- Separates an open mains supply from the steel floor of a rack recorder's case, and makes the cooling air cross that supply. 20,000 a year.
- Datum: the supply's centre on the case floor; x right, y back, z up.
- Supply: 127 x 76.2, from z 6.8 to 38.8, on four 4.2 standoffs at (±57.8, ±32.4).
- Steel case wall at x -70.4; steel cover at z 84.6. A circuit board begins at x 74.
- Air comes from the front over the full height, and leaves behind the supply toward fans at the right.
- Two 4 mm leads leave to the right at y 5 and 15, z 32.
- Solid insulation of at least 0.4 mm, flame rated V0.

One sheet can be both insulator and duct, since the supply needs a barrier below it anyway. I cut it from 0.5 mm V0 polycarbonate film on a steel-rule die, and fold it hot at a 0.5 mm inside radius.

The floor panel lies under the supply, with 4.6 holes for the standoffs. The front wall rises to z 84, 0.6 under the cover, and is closed but for a window of 125 x 36 from z 4.8 to 40.8. That matches the supply's own height, so the air can't pass over it unused.

The right wall, at x 68, is as deep as the floor panel, 81.5, and keeps the air on the supply until it is past; a 24 x 12 hole lets the leads through. On the left the case wall already closes the duct, 6.9 clear of the supply, so a 12 mm return is enough there. The top and rear stay open.

The part in OpenSCAD (millimetres):

```openscad
// Insulator, drawn in the case's coordinates: the supply's centre on the case floor is at (-148, 236, 1.2).

$fn = 96;
eps = 0.01;

W = 442;
T = 1.2;  // the case's steel
SKIN_X = W / 2 - T;  // inner faces of the cover's sides
WALL_X = SKIN_X - 0.15;
SUPPLY_PLUG = [-50, 246];
SUPPLY = [-148, 236];
SUPPLY_SCREWS = [for (i = [-1, 1], k = [-1, 1]) [SUPPLY[0] + i * 115.6 / 2, SUPPLY[1] + k * 64.8 / 2]];

// the insulator folds into a duct round the supply
FILM_T = 0.5;
FILM_HOLE = 4.6;
DUCT_X = [T - WALL_X, -80];
DUCT_Y = [195.5, 277];
DUCT_H = 84;
DUCT_WINDOW = [125, 36];
DUCT_WINDOW_Z = 24;
LEAD_HOLE = [24, 12];
LEAD_Z = 33;

xs = [DUCT_X[0] + 2 * FILM_T, DUCT_X[1] - 2 * FILM_T];
zs = [T + 2 * FILM_T, T + DUCT_H];
y = DUCT_Y[0];
depth = DUCT_Y[1] - DUCT_Y[0];
mid_x = (xs[0] + xs[1]) / 2;
mid_z = (zs[0] + zs[1]) / 2;

// A square bend and its leg, from the middle of a web's outer edge: out along x, rising along y.
module flange(length, height, t, r) {
    step = 360 / $fn;
    linear_extrude(length, center = true)
        polygon(concat(
            [[-eps, 0]],
            [for (a = [0 : step : 90]) [(r + t) * sin(a), (r + t) * (1 - cos(a))]],
            [[r + t, height], [r, height]],
            [for (a = [90 : -step : 0]) [r * sin(a), r + t - r * cos(a)]],
            [[-eps, t]]
        ));
}

module window(size, r = 3) {
    linear_extrude(2 * T, center = true)
        offset(r) offset(delta = -r) square(size, center = true);
}

module film() {
    translate([xs[0], y, zs[0]])
        cube([xs[1] - xs[0], FILM_T, zs[1] - zs[0]]);
    translate([mid_x, y, zs[0]])
        rotate([0, 90, 0])
            flange(xs[1] - xs[0], depth, FILM_T, FILM_T);
    translate([xs[0], y, mid_z])
        mirror([1, 0, 0])
            flange(zs[1] - zs[0], 12, FILM_T, FILM_T);
    translate([xs[1], y, mid_z])
        flange(zs[1] - zs[0], depth, FILM_T, FILM_T);
}

module duct_window() {
    translate([mid_x, y, DUCT_WINDOW_Z])
        rotate([90, 0, 0])
            window(DUCT_WINDOW);
}

module lead_hole() {
    translate([DUCT_X[1], SUPPLY_PLUG[1], LEAD_Z])
        rotate([90, 0, 90])
            window(LEAD_HOLE);
}

module screw_holes() {
    for (p = SUPPLY_SCREWS)
        translate([p[0], p[1], T - eps])
            cylinder(d = FILM_HOLE, h = FILM_T + 2 * eps);
}

difference() {
    film();
    duct_window();
    lead_hole();
    screw_holes();
}
```
